Three of these sliding jaws go into each air gripper, 3,000 a year, and each carries a bolted-on finger through 8 mm of radial travel. Measured from the gripper's axis and the floor of the guide slot, with the jaw closed: the slot is 24 mm wide and 11 mm high, opens upward through a 12.03 mm gap and ends at radius 43; a cover lies 17 mm up, notched for a 12 mm neck from radius 14.4 outward; the finger sits 22 mm up on a pad 12 h9 by 28 mm, centred at radius 29, with a 6 H9 cross slot 3 mm deep and two M5 screws 17 mm apart. A cam moving 10 mm along the axis drives the jaw both ways by a T head 11.5 mm wide and 3.45 mm thick on a 6 mm stem, its outer face sloping inward at 38.7° from radius 24.5 at the floor; it is fitted from above with the jaw 12 mm out, and the finger takes up to 503 N, 30 mm above the pad.

Sliding under load on two sets of faces calls for a hard skin on a tough core: 16MnCr5, milled from flat bar, case-hardened, ground and phosphated to hold grease.

The foot is 23.7 mm wide, so the neck's flanks do the sideways guiding, with about 0.06 mm of play. Its upper corners are bevelled 1 mm, so that the slot's lips can have rounded, stronger roots. Under the cover the foot runs inward to radius 8, which gives the wedge groove its length.

The T groove is 13 mm wide behind a 6.8 mm slot. That leaves room for a grinding point and its shank, and still 2.35 mm of lip on each side under the cam's head. The lips run on 2 mm above the foot, as a lead-in on which the head lands at assembly and draws the jaw home.

The M5 threads are 10 mm deep. Small reliefs at the neck's root let the grinding wheel run out.

CAD program (CadQuery, mm):

```python
"""Jaw. x outward from the middle of the cross slot, z from the floor of the body's slot."""

from math import atan2, cos, radians, sin, tan
import cadquery as cq

JAW_STROKE = 8
PISTON_STROKE = 10
WEDGE = atan2(JAW_STROKE, PISTON_STROKE)  # ramps to the axis
EDGE, LEAD = 0.3, 0.5
DRILL_POINT = 140
BODY_D, BODY_L = 86, 62
RAMP_R = 24.5  # where the closed jaw's ramp meets the slot's floor
HEAD_T = 3.5
LIP_T = 3.5
T_GROOVE_W, STEM_SLOT_W = 13, 6.8  # room for the grinding point and its shank, and for the corners that it leaves
LIP_TOP = 13  # the lips run on above the foot as the lead-in on which the head lands
SLOT_Z, FOOT_W, FOOT_H, NECK_W = 44, 24, 11, 12
SLIDE_PLAY, FOOT_CLEAR = 0.03, 0.3  # off the jaw, which keeps its pad within 12 h9
JAW_L, JAW_H, FOOT_BEVEL = 28, 22, 1
JAW_R = BODY_D / 2 - JAW_L / 2  # middle of the closed jaw
ROOT_RELIEF_H, ROOT_RELIEF_DEPTH = 0.9, 0.3  # grinding relief at the neck's root
KEY_W, KEY_DEPTH = 6, 3  # cross slot 6 H9 for the finger
KEY_OVER = 0.015  # to the middle of H9
FINGER_D, FINGER_PITCH, FINGER_SPAN = 5, 0.8, 17  # M5 for the finger
FINGER_THREAD, FINGER_DRILLED = 10, 11.5
LIP_NOSE_R, RAMP_NOSE_R, NOSE_GAP = 8, 13.5, 0.3  # where lips and ramp of the closed jaw end, under the cover
COVER_T = 1
COVER_Z = BODY_L - COVER_T
BODY_R = BODY_D / 2
JAW_W, JAW_FOOT_W = NECK_W - SLIDE_PLAY, FOOT_W - FOOT_CLEAR
SOLE, SHOULDER = SLIDE_PLAY / 2, FOOT_H - SLIDE_PLAY / 2
KEY_SLOT_W = KEY_W + KEY_OVER
NOSE_TOP = COVER_Z - NOSE_GAP - SLOT_Z
JAW_RAMP = (RAMP_R - JAW_R, 0, 0)  # a point of the ramp in the jaw


def point_length(d):
    return d / 2 / tan(radians(DRILL_POINT / 2))


def blind_hole(d, depth, core, drilled, mouth=EDGE):
    """A tapped or reamed hole from z = 0 down: its chamfer, its full size, and the drilling below."""
    tip = drilled + point_length(core)
    return (
        cq.Workplane("XZ")
        .polyline([(0, 0), (d / 2 + mouth, 0), (d / 2, -mouth), (d / 2, -depth), (core / 2, -depth), (core / 2, -drilled), (0, -tip)])
        .close()
        .revolve(360, (0, 0, 0), (0, 1, 0))
    )


def wedge_plane(origin):
    """The plane of the wedge's section: x square to the ramp and outward, y across the jaw."""
    return cq.Plane(origin=origin, xDir=(cos(WEDGE), 0, sin(WEDGE)), normal=(-sin(WEDGE), 0, cos(WEDGE)))


def jaw_plan(z, width, lead):
    """The jaw's foot or neck seen from above, with lead-ins at its nose."""
    back, side = JAW_L / 2, width / 2
    nose = back - (BODY_R - LIP_NOSE_R)
    return (
        cq.Workplane("XY", origin=(0, 0, z))
        .polyline([(back, -side), (back, side), (nose + lead, side), (nose, side - lead), (nose, lead - side), (nose + lead, -side)])
        .close()
    )


finger_hole = blind_hole(FINGER_D, FINGER_THREAD, FINGER_D - FINGER_PITCH, FINGER_DRILLED)

# Foot
jaw = jaw_plan(SOLE, JAW_FOOT_W, FOOT_BEVEL).extrude(SHOULDER - SOLE).faces("<Z").edges().chamfer(EDGE)
jaw = jaw.cut(
    cq.Workplane("YZ")
    .pushPoints([(-JAW_FOOT_W / 2, SHOULDER), (JAW_FOOT_W / 2, SHOULDER)])
    .polygon(4, 2 * FOOT_BEVEL)
    .extrude(JAW_L, both=True)
)

# Neck, stepped under the cover for the lips and the ramp's nose, and the pads
jaw = jaw.union(jaw_plan(SHOULDER, JAW_W, LEAD).extrude(LIP_TOP - SHOULDER))
ramp_l = BODY_R - RAMP_NOSE_R
jaw = jaw.union(
    cq.Workplane("XY", origin=((JAW_L - ramp_l) / 2, 0, LIP_TOP))
    .rect(ramp_l, JAW_W)
    .extrude(NOSE_TOP - LIP_TOP)
)
jaw = jaw.cut(
    cq.Workplane("XY", origin=(0, 0, SHOULDER))
    .pushPoints([(0, -JAW_W / 2), (0, JAW_W / 2)])
    .rect(2 * JAW_L, 2 * ROOT_RELIEF_DEPTH)
    .extrude(ROOT_RELIEF_H)
)
jaw = jaw.union(cq.Workplane("XY", origin=(0, 0, NOSE_TOP)).rect(JAW_L, JAW_W).extrude(JAW_H - NOSE_TOP))
jaw = jaw.cut(cq.Workplane("XY", origin=(0, 0, JAW_H)).rect(KEY_SLOT_W, FOOT_W).extrude(-KEY_DEPTH))
jaw = jaw.faces(">Z").edges().chamfer(EDGE)
for x in (-FINGER_SPAN / 2, FINGER_SPAN / 2):
    jaw = jaw.cut(finger_hole.translate((x, 0, JAW_H)))

# Sloping T groove and the face of its lips
groove = [
    (0, T_GROOVE_W / 2),
    (-HEAD_T, T_GROOVE_W / 2),
    (-HEAD_T, STEM_SLOT_W / 2),
    (-HEAD_T - LIP_T, STEM_SLOT_W / 2),
    (-HEAD_T - LIP_T, FOOT_W),
    (-HEAD_T - LIP_T - JAW_L, FOOT_W),
]
jaw = jaw.cut(
    cq.Workplane(wedge_plane(JAW_RAMP))
    .polyline(groove + [(x, -y) for x, y in reversed(groove)])
    .close()
    .extrude(JAW_L, both=True)
)

result = jaw
```
